A log grapple's jaws swing about 90° on ground pins of 24.92 mm, and this part is the wearing surface between pin and frame. It sits in a 30 mm bore that runs 22 mm inward from the frame's outer face; grease arrives through the bore's wall 15 mm in from that face. The jaw's face stands 5 mm outside the frame, and a 2 mm shim ring, 35 mm across, and 0.5 mm of play must also fit in that gap. Each one takes 12 kN across the pin in normal work and up to 31 kN when one jaw is blocked, plus the jaw's side thrust, outdoors in mud. Depots must be able to renew it with a press. We need 1,200 a year.

Slow swinging under load with occasional grease suits phosphor bronze against a hard pin. I turn it from cored bar, which saves drilling out the middle. The body is 30.06 mm across, for a press fit, and its 25.06 mm bore closes to about 25 mm in the seat. That leaves 0.08 mm of play on the pin. At 12 kN the pressure is 12,000 / (25 × 23.5) = 20 MPa; a blocked jaw raises it to 53 MPa, but then the joint stands still.

Side thrust needs a face of its own, so the outer end has a flange. It is 2.5 mm thick, which is what the gap leaves after shim and play, and 42 mm across, so the whole shim bears on it. A 4 mm hole through one wall, 15 mm in from the flange, meets the grease feed. The bore and the leading end are broken by 0.5 mm.

The model, in CadQuery:

```python
"""Pivot bush. Its flange takes the jaw's side thrust."""

import cadquery as cq

EDGE = 0.5  # broken edges and lead-ins
PRESS = 0.06  # bushes in their seats
PIN_HOLE = 25
BUSH_SEAT = 30
BUSH_BORE = PIN_HOLE + PRESS  # closes to 25 in its seat
FRAME_BOSS_L = 22
FRAME_GREASE_AT = 15
FLANGE_BUSH_D, FLANGE_BUSH_T, GREASE_HOLE_D = 42, 2.5, 4


bush = (
    cq.Workplane("XY")
    .circle(FLANGE_BUSH_D / 2)
    .extrude(-FLANGE_BUSH_T)
    .union(cq.Workplane("XY").circle((BUSH_SEAT + PRESS) / 2).extrude(FRAME_BOSS_L))
    .faces(">Z")
    .workplane()
    .hole(BUSH_BORE)
    .faces("<Z or >Z")
    .edges()
    .chamfer(EDGE)
)

grease_hole = (
    cq.Workplane("YZ", origin=(0, 0, FRAME_GREASE_AT))
    .circle(GREASE_HOLE_D / 2)
    .extrude(BUSH_SEAT)
)

result = bush.cut(grease_hole)
```
